- 150 a year, three in each glove.
- The part sits round the first phalanx of a finger on a soft powered glove and keeps the closing tendon at its lever.
- Datum: the finger's axis at the band's middle, which lies 12 mm before the middle joint.
- Inside it: a finger in two layers of knit, 21.9 mm across. The band is slipped on over the finished finger and sewn to the knit.
- The tendon is a 0.3 mm braid with two legs, 6 mm apart on the palm side. It slides through under load and changes direction here as the finger bends.
- Load: 15 to 25 N away from the finger in a grasp, 40 N in a fault.
- Room: 5 mm off the knit on the palm side, 2 mm between fingers, and 8 mm to either side of the middle along the finger.
- Worn on the hand, and washed.

The load comes in at two points on the palm side, while the sides have to stay thin. So the section varies. Two hoops are about 1.5 mm thick at the sides, slightly less over the back, and deepen to 2.5 mm toward the palm. Between the eyelets they become one bar, 2.6 mm deep and 4.2 mm long, where the tendon bends them most.

The hoops meet at the palm and each leans out by 8°, so over the back they span 11 mm. That steadies the band against tipping and leaves the knit open between them.

The eyelets are 4 mm across and stand 3.9 mm off the knit. Their bores are 1.2 mm wide and flare at each end to 3 mm, in an arc of 1.1 mm radius which ends at 80° to the finger's axis. In the full grasp the middle joint bends 64 to 76° and the braid leaves toward the tip at about 38 to 66°, so it stays on the arc. One arc of 4 mm radius from mouth to mouth would end at 32°, and the braid would run over the rim under load; with that rim rounded to 0.5 mm, it would still turn on a radius of less than twice its thickness. The wide mouths leave 0.3 mm of wall at the end faces toward the knit, where the braid doesn't bear.

PA12 is springy enough to wear on a finger. The band is powder printed lying flat, and the eyelets are then polished. Its strength at 40 N is to be proved by a pull test.

The model, in FreeCAD:

```python
"""Finger band 22, at its place on the glove's index finger. make_band builds it about the datum, the finger's axis at the band's middle."""

import math

import FreeCAD as App
import Part
from FreeCAD import Vector

WRIST_HEIGHT = 60.2
HAND_LEAN = 30  # the knuckle line against the wrist
PALM_LENGTH = 100  # wrist to the seam at the finger roots

# the index finger
ROOT = (0, 75.5)  # y, place along the knuckle line
KNUCKLE = 3  # from the root seam to the first axis
SPREAD = -11
ROLL = -15
LENGTH = 37.5  # from axis to axis
BEND = 22  # the first joint's angle as it stands
BORE = 22
SETBACK = 12  # the band lies this far before the next joint, so that the tendon keeps its lever there

HOOP_WALL, HOOP_WIDTH, HOOP_SPLAY, HOOP_GAP = 1.5, 1.9, 8, 0.4
HOOP_PALM_WALL, EYELET_BRIDGE = 2.5, 2.6  # where the tendon bends them most, the hoops deepen toward the palm, and are one bar between the eyelets
EYELET, EYELET_PITCH, EYELET_LENGTH = 4, 6, 4.2
EYELET_BORE, EYELET_MOUTH, EYELET_FLARE = 1.2, 3, 80  # the bore flares at each end in an arc up to this angle, steeper than the tendon leaves, so that it runs over no edge

X, Y, Z = Vector(1, 0, 0), Vector(0, 1, 0), Vector(0, 0, 1)


def pos(x, y, z):
    return App.Placement(Vector(x, y, z), App.Rotation())


def rot(axis, angle):
    return App.Placement(Vector(0, 0, 0), App.Rotation(axis, angle))


WRIST = pos(0, 0, WRIST_HEIGHT)
KNUCKLES = rot(Y, -HAND_LEAN)


def band_frame():
    """-x runs to the tip, -y is the palm side, z the joint's axis."""
    root = KNUCKLES * pos(-PALM_LENGTH - KNUCKLE, *ROOT) * rot(Y, -SPREAD) * rot(X, ROLL)
    return root * rot(Z, BEND) * pos(SETBACK - LENGTH, 0, 0)


def make_hoop(r, side):
    """A full disc, which the finger's bore opens later."""
    outer = r + HOOP_WALL
    back = Part.Arc(Vector(outer, 0, 0), Vector(0, outer, 0), Vector(-outer, 0, 0)).toShape()
    ellipse = Part.Ellipse(Vector(0, r + HOOP_PALM_WALL, 0), Vector(-outer, 0, 0), Vector(0, 0, 0))
    palm = ellipse.toShape(math.pi / 2, 3 * math.pi / 2)
    profile = Part.Face(Part.Wire([back, palm]))
    profile.translate(Vector(0, 0, -HOOP_WIDTH / 2))
    disc = profile.extrude(Vector(0, 0, HOOP_WIDTH))
    rims = [e for e in disc.Edges if not isinstance(e.Curve, Part.Line)]
    disc = disc.makeFillet(0.6, rims)
    pivot = r + HOOP_WALL / 2
    hoop = pos(0, -pivot, side * (HOOP_WIDTH + HOOP_GAP) / 2) * rot(X, side * HOOP_SPLAY) * pos(0, pivot, 0)
    return disc.transformed(hoop.toMatrix())


def make_band(bore):
    """z runs along the finger, -y is the palm side."""
    r = bore / 2
    hoops = [make_hoop(r, side) for side in (1, -1)]
    bridge = Part.makeBox(
        EYELET_PITCH, 2 * EYELET_BRIDGE, EYELET_LENGTH,
        Vector(-EYELET_PITCH / 2, -r - EYELET_BRIDGE, -EYELET_LENGTH / 2),
    )
    eyelets = [Vector(side * EYELET_PITCH / 2, -eyelet_drop(bore), 0) for side in (1, -1)]
    barrels = [Part.makeCylinder(EYELET / 2, EYELET_LENGTH, p - Vector(0, 0, EYELET_LENGTH / 2)) for p in eyelets]
    band = hoops[0].multiFuse([hoops[1], bridge] + barrels)
    hollow = eyelet_bore()
    for p in eyelets:
        band = band.cut(hollow.translated(p))
    band = band.cut(Part.makeCylinder(r, 20, Vector(0, 0, -10)))
    return band.removeSplitter()


def eyelet_bore():
    end, mouth, throat = EYELET_LENGTH / 2, EYELET_MOUTH / 2, EYELET_BORE / 2
    radius = (mouth - throat) / (1 - math.cos(math.radians(EYELET_FLARE)))
    straight = end - radius * math.sin(math.radians(EYELET_FLARE))  # half the length between the two arcs
    half = math.radians(EYELET_FLARE / 2)
    mid_x = throat + radius * (1 - math.cos(half))
    mid_z = straight + radius * math.sin(half)
    low = Part.Arc(Vector(mouth, 0, -end), Vector(mid_x, 0, -mid_z), Vector(throat, 0, -straight)).toShape()
    wall = Part.makeLine(Vector(throat, 0, -straight), Vector(throat, 0, straight))
    high = Part.Arc(Vector(throat, 0, straight), Vector(mid_x, 0, mid_z), Vector(mouth, 0, end)).toShape()
    rest = Part.makePolygon([
        Vector(mouth, 0, end),
        Vector(mouth, 0, end + 1),
        Vector(0, 0, end + 1),
        Vector(0, 0, -end - 1),
        Vector(mouth, 0, -end - 1),
        Vector(mouth, 0, -end),
    ])
    profile = Part.Face(Part.Wire([low, wall, high] + rest.Edges))
    return profile.revolve(Vector(0, 0, 0), Z, 360)


def eyelet_drop(bore):
    """How far a band's eyelets lie below the bone."""
    return math.sqrt((bore / 2 + EYELET / 2 - 0.2) ** 2 - (EYELET_PITCH / 2) ** 2)


ALONG = rot(Y, -90)  # from a phalanx's frame to that of a band

band_place = WRIST * band_frame() * ALONG

result = make_band(BORE).transformed(band_place.toMatrix())
Part.show(result)
```
